Inside a stator of Ø98 bore, 105 mm long and with 36 slots, the rotor core carries the flux of a 2.2 kW motor and turns at about 1,430 rpm with an air gap of 0.3 mm. An aluminium cage is cast into it when hot: 28 bars of about 63 mm² each, joined at both ends of the core by rings from Ø51 to Ø96.6. It must sit without a key on a steel shaft of Ø38.05 and pass on 14.7 Nm in work and up to 30 Nm when the brake stops it; yearly need 4,000.

The core is both a magnetic path and the mould for its own cage. It is a stack of 210 punched sheets of 0.5 mm electrical steel, interlocked, which keeps eddy currents small.

The 28 slots are closed: 0.6 mm of steel remains over each, so molten aluminium can't run out at the surface. They widen from 2.9 mm near the shaft to 4.9 mm outside. That gives each bar its 63 mm² and still leaves teeth at least 4.4 mm wide. All the slots end within the width of the cage's rings, so every bar joins them over its full section.

From end to end the slots twist by 10°, which is one stator slot (360 / 36). Each bar then passes the stator's slot mouths gradually, which evens out the torque.

The outside is ground to 98 − 2 × 0.3 = 97.4 mm. The bore is Ø38, 0.05 mm under the shaft; warming the core by more than 0.05 / (38 × 0.000011) = 120 °C lets it slide on.

The model, in CadQuery:

```python
"""Rotor core."""

import cadquery as cq

CORE_L = 105
CORE_BORE = 98
AIR_GAP = 0.3
SLOTS = 36
BARS = 28
ROTOR_BORE = 38
SKEW = 360 / SLOTS


def ring(outer, bore, start, end):
    return (
        cq.Workplane("XY", origin=(0, 0, start))
        .circle(outer / 2)
        .circle(bore / 2)
        .extrude(end - start)
    )


def rotor_bars():
    """Skewed by one stator slot."""
    section = (
        cq.Sketch()
        .polygon([(31.5, -1.35), (48.1, -2.65), (48.1, 2.65), (31.5, 1.35), (31.5, -1.35)])
        .vertices("<X")
        .fillet(1.2)
        .reset()
        .vertices(">X")
        .fillet(2.2)
        .reset()
    )
    bar = cq.Workplane("XY").placeSketch(section).twistExtrude(CORE_L, SKEW).val()
    return (
        cq.Workplane("XY")
        .polarArray(0, 0, 360, BARS)
        .eachpoint(lambda loc: bar.moved(loc))
    )


stock = 0

bars = rotor_bars()
result = ring(
    CORE_BORE - 2 * AIR_GAP + 2 * stock, ROTOR_BORE - 2 * stock, 0, CORE_L
).cut(bars)
```
